A robot's upper body, 31 kg with its lamp tower, stands on the platform along two lines, 136 mm either side of the middle. One of these parts lies on each line and keeps the body's base plate 12 mm above the platform's top plate. Measured along the line from its centre, the platform offers M6 nuts at ±55 and ±165 mm, under 7 mm of sheet; the 4 mm base plate has M6 clearance holes at 0 and ±130 mm and must lie flat. The body has to come off without loosening the platform. Someone may push the tower with 140 N, 1.08 m above this joint. 200 are needed a year.

Two separate sets of screws let the body come off alone. Four countersunk M6 screws hold the bar to the platform, with their heads flush so that the base plate lies flat. Three tapped M6 holes between them take the body's screws.

The push gives 140 × 1.08 = 151 N m. Across lines 272 mm apart that is 555 N, less half the body's weight, 152 N, so about 400 N lifts one bar. Each of its three screws sees some 135 N, which is little for M6 in 12 mm of 6061 thread.

The bar is sawn from 30 × 12 mm flat stock, so the 12 mm spacing is the stock's own thickness and no face needs milling. A width of 30 mm leaves 8 mm beside each countersink, and a length of 400 mm leaves 35 mm beyond the last hole. Holes are drilled and tapped in a jig. The bar is symmetrical and fits either side.

CAD program (FreeCAD, mm):

```python
"""Load bar."""

import FreeCAD as App
import Part
from FreeCAD import Vector

LOAD_BAR_W, LOAD_BAR_H, LOAD_BAR_L = 30, 12, 400
CLEAR = {3: 3.4, 4: 4.5, 5: 5.5, 6: 6.6, 8: 9}

BAR_FIXING = [Vector(0, y, LOAD_BAR_H) for y in (-165, -55, 55, 165)]
BAR_TAPS = [Vector(0, y, LOAD_BAR_H) for y in (-130, 0, 130)]


def holes(seats, d, deep, proud=1):
    tool = Part.makeCylinder(d / 2, deep + proud, Vector(0, 0, -deep))
    return [tool.translated(seat) for seat in seats]


def sunk_holes(seats, m, deep):
    """For countersunk screws to ISO 10642."""
    head, bore = 2.24 * m, CLEAR[m]
    sink = (head - bore) / 2
    shank = Part.makeCylinder(bore / 2, deep - sink, Vector(0, 0, -deep))
    cone = Part.makeCone(bore / 2, head / 2 + 1, sink + 1, Vector(0, 0, -sink))
    tool = shank.fuse(cone)
    return [tool.translated(seat) for seat in seats]


bar = Part.makeBox(LOAD_BAR_W, LOAD_BAR_L, LOAD_BAR_H, Vector(-LOAD_BAR_W / 2, -LOAD_BAR_L / 2, 0))
bar = bar.cut(sunk_holes(BAR_FIXING, 6, LOAD_BAR_H + 1))
bar = bar.cut(holes(BAR_TAPS, 6, LOAD_BAR_H + 1))

result = bar.removeSplitter()
Part.show(result)
```
